A gripper hangs from the disc horn of a servo that rolls it. We need the small piece between the two. Datum: the centre of the horn's face, with the gripper hanging down.

The horn is 20 mm across and has four M3 threads on a 14 mm circle. It can be set at any angle. Its centre screw's head, 5.6 mm across, stands 2.4 mm out of the face. The gripper's base is a vertical plate whose back lies on the horn's axis. The plate's top edge is 4.8 mm below the horn, and it has two M3 holes 9 mm apart, 9.5 mm below the horn.

With the hand held level, the gripper and its load bend the joint with about 0.15 N m. The servo can twist it with 1 N m. It works dry, among dust. One per robot: 5,000 a year.

A flat horn and a plate at right angles to it call for an L. It is bent from 2 mm 5052 aluminium in a progressive die, then tumbled and anodised.

The flange lies on the horn and the 14 mm leg goes down behind the gripper's plate, so the plate's back can lie on the roll axis. The inside of the bend ends 4 mm below the horn, just above the plate's top edge.

The leg takes up part of the horn's face, so only two of the four horn screws are used, both in front of it. Their holes lie near the bend and are drilled after bending, which would otherwise pull them oval.

The horn's centre screw falls right at the bend. A notch 6.4 mm wide makes room for its head. Of the 18 mm width, 11.6 mm remains there, and 0.15 N m gives 150 / 7.7 = 19 MPa. The servo's twist loads it more. The two strips beside the notch are 5.8 mm wide and their middles lie 12.2 mm apart, so 1 N m pushes one forward and the other back with 1000 / 12.2 = 82 N. Over the 4 mm from the middle of the flange's thickness to the notch's lower end, that gives 82 x 4 / 3.87 = 85 MPa. 5052-H32 yields at about 190 MPa, so the strips hold.

The part in CadQuery (millimetres):

```python
"""Claw mount. The origin is the centre of the horn's face; y points up, z to the gripper's front."""

import math

import cadquery as cq

T = 2  # thickness of the sheet
BEND_R = 2  # inside every bend
CORNER = T + BEND_R  # outside every bend
M3_CLEAR = 3.2
HORN_PCR = 7
CRADLE_R = 2.5
MOUNT_W, MOUNT_L, MOUNT_DROP, MOUNT_NOTCH, MOUNT_BOLT = 18, 12, 14, 6.4, (4.5, -9.5)


def polar(r, degrees):
    a = math.radians(degrees)
    return (r * math.cos(a), r * math.sin(a))


def angle(along_y, along_z):
    """Section of a bent L in the YZ plane, with its outside corner at y = 0, z = -T."""
    return (
        cq.Workplane("YZ")
        .moveTo(0, along_z - T)
        .lineTo(0, CORNER - T)
        .radiusArc((-CORNER, -T), CORNER)
        .lineTo(-along_y, -T)
        .lineTo(-along_y, 0)
        .lineTo(-CORNER, 0)
        .tangentArcPoint((-T, BEND_R), relative=False)
        .lineTo(-T, along_z - T)
        .close()
    ) if False else (
        cq.Workplane("YZ")
        .moveTo(0, along_z - T)
        .lineTo(0, CORNER - T)
        .tangentArcPoint((-CORNER, -T), relative=False)
        .lineTo(-along_y, -T)
        .lineTo(-along_y, 0)
        .lineTo(-CORNER, 0)
        .tangentArcPoint((-T, BEND_R), relative=False)
        .lineTo(-T, along_z - T)
        .close()
    )


MOUNT_SCREWS = [polar(HORN_PCR, a) for a in (45, 135)]  # x and z, in the roll horn

mount = (
    angle(MOUNT_DROP, MOUNT_L)
    .extrude(MOUNT_W / 2, both=True)
    .edges("(|Y and >Z) or (|Z and <Y)")
    .fillet(CRADLE_R)
)
screw_holes = cq.Workplane("XZ").pushPoints(MOUNT_SCREWS).circle(M3_CLEAR / 2).extrude(T)
# room for the horn's centre screw
notch = cq.Workplane("XZ").center(0, -T).slot2D(2 * T + MOUNT_NOTCH, MOUNT_NOTCH, 90).extrude(CORNER + 1)
bolt_holes = (
    cq.Workplane("XY")
    .pushPoints([(s * MOUNT_BOLT[0], MOUNT_BOLT[1]) for s in (-1, 1)])
    .circle(M3_CLEAR / 2)
    .extrude(-T)
)

result = mount.cut(screw_holes).cut(notch).cut(bolt_holes)
```
